Two hydraulic manifolds with their valves, about 7 kg each, have to hang back to back from an upright 6 mm steel plate in the cage of a sewer robot. Their mounting faces stand 120 mm to the right and left of the middle; their centres lie 121 mm (right) and 181 mm (left) ahead of the plate's front face, at one height, and each takes four M8 screws in a pattern 148 mm long and 64 mm high, driven from outside. Four M10 bolt heads on the plate, 80 mm to each side and 18 mm above and 52 mm below the manifolds' centres, must stay within reach from the front, jolts reach five times the weight, and ten machines are built a year.

Two parallel faces 240 mm apart, joined to one plate, make a channel. It is cut from 5 mm sheet and folded down along both sides, which sets the faces without a jig; its rear end is welded to the plate. The front and bottom stay open, so a spanner reaches the four bolt heads.

The top sheet is only 116 mm long. The sides run on past it, to 206 mm on the right and 266 mm on the left, because the manifolds are staggered. The longer side carries 7 kg × 5 × 9.81 = 343 N, 65 mm beyond the top sheet. A sideways jolt bends the sheet flatwise: 22 N m on 90 × 5² / 6 = 375 mm³, or 59 MPa.

The holes are 9 mm for M8 screws. The inside faces are plain, so nuts can be welded there and the screws need no second spanner.

The part in build123d (millimetres):

```python
"""Valve tray. x runs forward, with the plate's front face at x = 84; y runs to the left from the middle; z runs up from the tray's top face, 55 above the manifolds' centres."""

from build123d import *

SIDES = (-1, 1)  # right, left
HANGER_X, HANGER_T, TRAY_T, TRAY_HALF, TRAY_TOP = 78, 6, 5, 120, 690
VALVE_Z = 635
MANIFOLD_XS = (205, 265)
MANIFOLD = (170, 70, 90)
MANIFOLD_BOLTS = [(x, z) for x in (-74, 74) for z in (-32, 32)]
Z = Vector(0, 0, 1)
CUT = Mode.SUBTRACT


def outline(points, holes=(), on=Plane.XY):
    """A polygon; a third number rounds that corner. Holes are (x, y, diameter)."""
    with BuildSketch(on) as sketch:
        Polygon(*[p[:2] for p in points], align=None)
        for x, y, r in (p for p in points if len(p) > 2):
            fillet(sketch.vertices().sort_by_distance((x, y, 0))[0], r)
        for x, y, d in holes:
            with Locations((x, y)):
                Circle(d / 2, mode=CUT)
    return sketch.sketch


def oblong(xs, ys, r=0):
    return [(x, y, r) if r else (x, y) for x, y in ((xs[0], ys[0]), (xs[1], ys[0]), (xs[1], ys[1]), (xs[0], ys[1]))]


def block(xs, ys, zs, r=0, mode=Mode.ADD):
    extrude(outline(oblong(xs, ys, r), on=Plane.XY.offset(zs[0])), zs[1] - zs[0], mode=mode)


def turned_down(a, b, t, r, leg, holes=()):
    """Folds a flange down along the edge a to b of a sheet whose top is z = 0; the sheet lies to the left. leg is the flange's outline, from a."""
    along = (Vector(b) - Vector(a)).normalized()
    out = along.cross(Z)
    root = outline(oblong((0, (Vector(b) - Vector(a)).length), (-t, 0)), on=Plane(a, along, out))
    revolve(root, Axis(Vector(a) - Z * (r + t), along), 90)
    extrude(outline(leg, holes, on=Plane(Vector(a) + out * r, along, out)), t)


x0, x1, bend = HANGER_X + HANGER_T, 200, 2 * TRAY_T
edge, low, high = TRAY_HALF - bend, VALVE_Z - TRAY_TOP - 48, -bend - 3
with BuildPart() as part:
    block((x0, x1), (-edge, edge), (-TRAY_T, 0))
    for side, middle in zip(SIDES, MANIFOLD_XS):
        start, u = (x0, lambda x: x - x0) if side < 0 else (x1, lambda x: x1 - x)
        end = middle + MANIFOLD[0] / 2
        leg = [(u(x0), -bend), (u(x0), low), (u(end), low, 6), (u(end), high, 3), (u(x1), high), (u(x1), -bend)]
        holes = [(u(middle + x), VALVE_Z - TRAY_TOP + z, 9) for x, z in MANIFOLD_BOLTS]
        turned_down((start, side * edge, 0), (x0 + x1 - start, side * edge, 0), TRAY_T, TRAY_T, leg, holes)

result = part.part
```
